Please design the end piece that carries the push handle of a 112 kg wheeled cabinet. Two are used per unit, 1,600 a year, and one design should serve both ends.

The datum is the 9 mm mounting hole in the cabinet's 2 mm steel top. An M8 x 14 bolt comes up through it from inside. The handle is a 28 mm tube with its axis 60 mm above the top. It ends 18.5 mm from the hole's axis and has a vertical 4 mm cross hole 34 mm from that axis. The cabinet's edges lie 27.5 mm behind the hole and 32.5 mm outboard. Users push or pull the middle of the tube with up to 200 N, so each end takes 100 N level at 60 mm height. Gloved hands and shop dirt are normal.

At 1,600 a year a small mould pays, and glass-filled nylon (PA6-GF30) takes the knocks. The load at the foot is 100 N x 60 mm = 6 N m. Over half the 36 mm foot, that pulls the bolt with 6 / 0.018 = 333 N, so the thread is an M8 brass insert melted into a 9.6 mm bore.

The body is hollow with 3 mm walls, because a solid block would sink and cool slowly. The boss round the insert is hollow right up to the roof for the same reason. Along the upper edges, which are rounded outside at 7 mm, a sharp corner of the room would leave only 1.7 mm of wall. The core therefore has a 4 mm radius along those edges, which keeps 2.8 mm. The outside parts at its middle plane; one core forms the room from below and another the socket, all with draft except the insert's bore, which is straight for 14.7 mm.

The socket is 32 mm deep and ends in a closed wall. A 3 mm web props it from the post. The 4 mm pin hole is drilled afterwards through the underside only, so the top stays smooth. A 26 mm radius rounds the outer bend.

The part in CadQuery (millimetres):

```python
"""Handle elbow."""

import math

import cadquery as cq

handle_h = 60
handle_d = 28
elbow_w, elbow_reach, elbow_wall, elbow_radius, throat = 36, 50, 3, 26, 10
cap_w, cap_z, cap_rise = 18, 32, 0.5
insert_d, insert_l, handle_pin, pin_reach = 9.6, 12.7, (4, 30), 34


def bend(x0, x1, z0, z1, r):
    """Side view of a block with its upper corner at x1 rounded."""
    return (
        cq.Workplane("XZ")
        .moveTo(x0, z0)
        .lineTo(x1, z0)
        .lineTo(x1, z1 - r)
        .tangentArcPoint((-r, r))
        .lineTo(x0, z1)
        .close()
    )


def handle_moulding():
    """Hollow, with a socket for the tube and a boss for the bolt's insert."""
    half, top, under = elbow_w / 2, handle_h + elbow_w / 2, handle_h - handle_d / 2 - elbow_wall
    inner = half - elbow_wall

    # the vault's rounded edges follow the 7 mm outside, and keep the wall even
    vault = (
        bend(-inner, inner, 0, top - elbow_wall, elbow_radius - elbow_wall)
        .extrude(inner, both=True)
        .edges("<Y or >Y")
        .edges("not (<X or <Z)")
        .fillet(4)
    )
    boss = (
        cq.Workplane("XZ")
        .polyline([(insert_d / 2, 0), (8, 0), (8.7, top), (insert_d / 2 - 0.7, top)])
        .close()
        .revolve(360, (0, 0), (0, 1))
    )
    room = (
        cq.Workplane("XY")
        .placeSketch(cq.Sketch().rect(2 * inner, 2 * inner).vertices().fillet(4.5))  # clear of the vault's
        .extrude(top, taper=0.6)
        .intersect(vault)
        .cut(boss)
    )

    below = cq.Workplane("XY", origin=(0, 0, -10)).rect(2 * elbow_w, 2 * elbow_w).extrude(10)
    body = (
        bend(-half, half, -5, top, elbow_radius)
        .extrude(half, both=True, taper=1)
        .cut(below)
        .edges("<Y or >Y")
        .edges("not (<X or <Z)")
        .fillet(7)
    )
    socket = (
        cq.Workplane("YZ", origin=(-elbow_reach, 0, handle_h))
        .circle(handle_d / 2 + elbow_wall)
        .extrude(elbow_reach - half + 2)
    )
    # the cap over the bend is moulded in one with it
    cap_x = half + cap_rise
    cap = bend(
        cap_x - elbow_radius - 2, cap_x, cap_z, top + cap_rise, elbow_radius + cap_rise
    ).extrude(cap_w / 2, both=True, taper=1)

    x, z, r = -half - throat, under - throat, throat + 0.3
    web = (
        cq.Workplane("XZ")
        .moveTo(x, z + r)
        .threePointArc((x + r * math.sqrt(0.5), z + r * math.sqrt(0.5)), (x + r, z))
        .lineTo(x + throat + 2, z)
        .lineTo(x + throat + 2, z + throat + 2.5)
        .lineTo(x, z + throat + 2.5)
        .close()
        .extrude(elbow_wall / 2, both=True, taper=1)
    )

    bore = (
        cq.Workplane("ZY", origin=(-half, 0, handle_h))
        .circle(handle_d / 2 + 0.05)
        .extrude(elbow_reach - half, taper=-0.5)
    )
    insert = cq.Workplane("XY").circle(insert_d / 2).extrude(insert_l + 2)
    return body.union(socket).union(cap).union(web).cut(room).cut(bore).cut(insert)


pin_hole = (
    cq.Workplane("XY", origin=(-pin_reach, 0, handle_h - handle_d / 2))
    .circle(handle_pin[0] / 2)
    .extrude(10, both=True)
)

result = handle_moulding().cut(pin_hole)
```
